The second and third shafts of a toy's small gearbox should share one gear design, two in each box and 120,000 a year. Each gear takes the drive from a 10-tooth pinion and passes it to a 36-tooth wheel. Both mates have module 0.5 and 20-degree teeth, the pinion with a profile shift of +0.4 and the wheel with −0.4.

The gears run loose on two fixed steel pins, 2 mm thick and 11.5 mm apart, and alternate between them. From one gear's top face to that of the next, on the other pin, is 3.2 mm. On its own pin the next gear starts 6.4 mm below. Mating wheels are 2.5 mm wide. Beside the top wheel, a boss of 4 mm diameter surrounds the other pin.

The faster gear turns at about 2,200 rpm. The slower one carries up to 0.0093 N m. Greased, indoor use, in short bursts.

Centre distance settles the teeth: 2 × 11.5/0.5 = 46, less 10 for the mating pinion, leaves a wheel of 36. The same sum gives 10 for the pinion, so each stage makes 3.6:1. The shifts mirror the mates': −0.4 on the wheel and +0.4 on the pinion, which thickens the small pinion's roots.

The worst tooth load is 9.3/2.5 = 3.7 N. Over 2.5 mm of face, with a form factor of about 0.25, that is 3.7/(2.5 × 0.5 × 0.25) = 12 MPa, easy for acetal. Acetal also runs well on steel pins, in a 2.12 mm bore.

Wheel and pinion are one moulding. The wheel is 2.5 mm wide, which leaves 0.7 mm to the next wheel. The whole gear is 6.25 mm long, so it rests on the next one on its pin with 0.15 mm of play and needs no spacer. The wheel's tips, at 9.3 mm radius, clear the boss by 0.2 mm.

The part in CadQuery (millimetres):

```python
"""Compound gear."""

import math
import cadquery as cq

RUN = 0.15
SNUG = 0.06
DRUM_MODULE = 0.5
DRUM_PINION = 10
DRUM_GEAR = 36
DRUM_SHIFT = 0.4
GEAR_PITCH = 3.2
DRUM_FACE_W = 2.5
GEAR_PIN = 2


def tan(degrees):
    return math.tan(math.radians(degrees))


def polar(radius, degrees):
    return radius * math.cos(math.radians(degrees)), radius * math.sin(math.radians(degrees))


def gear_section(module, teeth, shift):
    """Involute teeth of 20 degrees, with the backlash of moulded gears. A tooth points along x."""
    pitch = module * teeth / 2
    base, root, tip = pitch * math.cos(math.radians(20)), pitch - module * (1.25 - shift), pitch + module * (min(1 + shift, 1.25))
    roll = lambda r: math.sqrt(max(r * r / base / base - 1, 0))
    involute = lambda r: roll(r) - math.atan(roll(r))
    half = lambda r: math.degrees((math.pi / 2 + 2 * shift * tan(20) - 0.1) / teeth + involute(pitch) - involute(r))
    start = max(base, root)
    middle = (start + tip) / 2
    section = cq.Workplane("XY")
    for k in range(teeth):
        spot = lambda r, s: polar(r, k * 360 / teeth + s * half(r))
        section = section.lineTo(*spot(root, -1)) if k else section.moveTo(*spot(root, -1))
        if root < start:
            section = section.lineTo(*spot(start, -1))
        section = (
            section.threePointArc(spot(middle, -1), spot(tip, -1))
            .lineTo(*spot(tip, 1))
            .threePointArc(spot(middle, 1), spot(start, 1))
        )
        if root < start:
            section = section.lineTo(*spot(root, 1))
    return section.close()


length = 2 * GEAR_PITCH - RUN

gear = gear_section(DRUM_MODULE, DRUM_GEAR, -DRUM_SHIFT).extrude(-DRUM_FACE_W)
pinion = gear_section(DRUM_MODULE, DRUM_PINION, DRUM_SHIFT).extrude(-length)

result = (
    gear.union(pinion)
    .faces(">Z")
    .workplane(origin=(0, 0, 0))
    .hole(GEAR_PIN + 2 * SNUG)
)
```
